This piece closes the belt drive at the foot of an electric cylinder and also carries the cylinder's whole force, 4.5 kN either way, into a fork below it. Take the screw's axis at the fork's upper face as datum, with x towards the motor. The fork has a 20 mm spigot 3 mm high and M6 threads at x ±15, y ±13. A plate of 148 × 68 mm lies 51 mm above, centred at x 40, with M5 threads at x −12 and 92, y ±28, a 4 mm dowel hole at x −29, y 11, and a dowel slot 4 mm wide and 5 mm long at x 109, y 11, both 5.5 mm deep. Between them run two pulleys with their belt, 44 mm across, one on the axis and one at x 77 to 81; the screw's end comes down to 17.5 mm above the fork. The belt must be fitted with this piece off. Indoors, 240 a year.

Because the cover is a structural link, sheet or a plastic moulding won't do. I mill it from 6061 plate, pocket side first, and anodise it black.

It is a deep cup: a 37 mm pocket over a 14 mm floor. With the cup off, both pulleys stand free and an endless belt slips on. The pocket is 52 mm wide, which leaves 4 mm beside the belt and 8 mm side walls, and its floor stays 3.5 mm below the screw's end.

The fork's screws go in from inside, with their heads sunk 6.4 mm into the floor, out of the way of the drive. The four long M5 screws enter from below. The fork sits near one end, so the nearer pair takes 92/104 of a pull: about 2.0 kN each, or 140 MPa in an M5 before any prying.

Two dowels, pressed into reamed holes, put the fork back on the screw's axis each time the cover returns.

The model, in build123d:

```python
"""Belt cover."""

from build123d import *

CLEAR = {3: 3.4, 4: 4.5, 5: 5.5, 6: 6.6, 8: 9, 10: 11}
COUNTERBORE = {3: 6, 5: 9.5, 6: 11, 8: 14, 10: 18}
LEAD_IN = 0.5
FORK_PILOT = 20
FORK_PILOT_H = 3
FORK_SCREWS = (30, 26)
CENTRES = 80
CASE_W = 68
CASE_R = 2
COVER_H = 51
POCKET_W, COVER_FLOOR = 52, 14
COVER_SCREWS = [(CENTRES / 2 + x, y) for x in (-52, 52) for y in (-28, 28)]
COVER_SINK, FORK_SINK = 9, 6.4
DOWELS = [(CENTRES / 2 + x, 11) for x in (-69, 69)]
DOWEL_D = 4
DOWEL_DEPTH = 5.5
DOWEL_GRIP = 0.02  # the cover's holes are reamed this much under size
HIGH = (Align.CENTER, Align.CENTER, Align.MAX)


def corners(width, height, centre=(0, 0)):
    return [(centre[0] + x * width / 2, centre[1] + y * height / 2) for x, y in ((1, 1), (-1, 1), (-1, -1), (1, -1))]


def at_height(z, points, up=True):
    """Places for holes that enter a face at height z, from above or from below."""
    return [Location((x, y, z), (0 if up else 180, 0, 0)) for x, y in points]


def drilled(diameter, depth):
    Cylinder(diameter / 2, depth, align=HIGH, mode=Mode.SUBTRACT)


def counterbored(size, sink, depth):
    drilled(COUNTERBORE[size], sink)
    drilled(CLEAR[size], depth)


def led_in(diameter, depth, lead=LEAD_IN):
    """A fitted hole with a chamfer at its mouth."""
    drilled(diameter, depth)
    Cone(diameter / 2, diameter / 2 + lead, lead, align=HIGH, mode=Mode.SUBTRACT)


def case_outline():
    with BuildSketch() as case:
        with Locations((CENTRES / 2, 0)):
            RectangleRounded(CENTRES + CASE_W, CASE_W, CASE_R)
    return case.sketch


def belt_pocket():
    with BuildSketch() as pocket:
        with Locations((CENTRES / 2, 0)):
            SlotCenterToCenter(CENTRES, POCKET_W)
    return pocket.sketch


with BuildPart() as cover:
    extrude(case_outline(), COVER_H, dir=(0, 0, 1))
    chamfer(cover.faces().filter_by(Axis.Z).edges(), LEAD_IN)
    extrude(belt_pocket().moved(Pos(0, 0, COVER_FLOOR)), COVER_H, dir=(0, 0, 1), mode=Mode.SUBTRACT)
    with Locations(*at_height(0, [(0, 0)], up=False)):
        led_in(FORK_PILOT, FORK_PILOT_H + 1)
    with Locations(*at_height(0, COVER_SCREWS, up=False)):
        counterbored(5, COVER_SINK, COVER_H)
    with Locations(*at_height(COVER_FLOOR, corners(*FORK_SCREWS))):
        counterbored(6, FORK_SINK, COVER_FLOOR)
    with Locations(*at_height(COVER_H, DOWELS)):
        led_in(DOWEL_D - DOWEL_GRIP, DOWEL_DEPTH)

result = cover.part
```
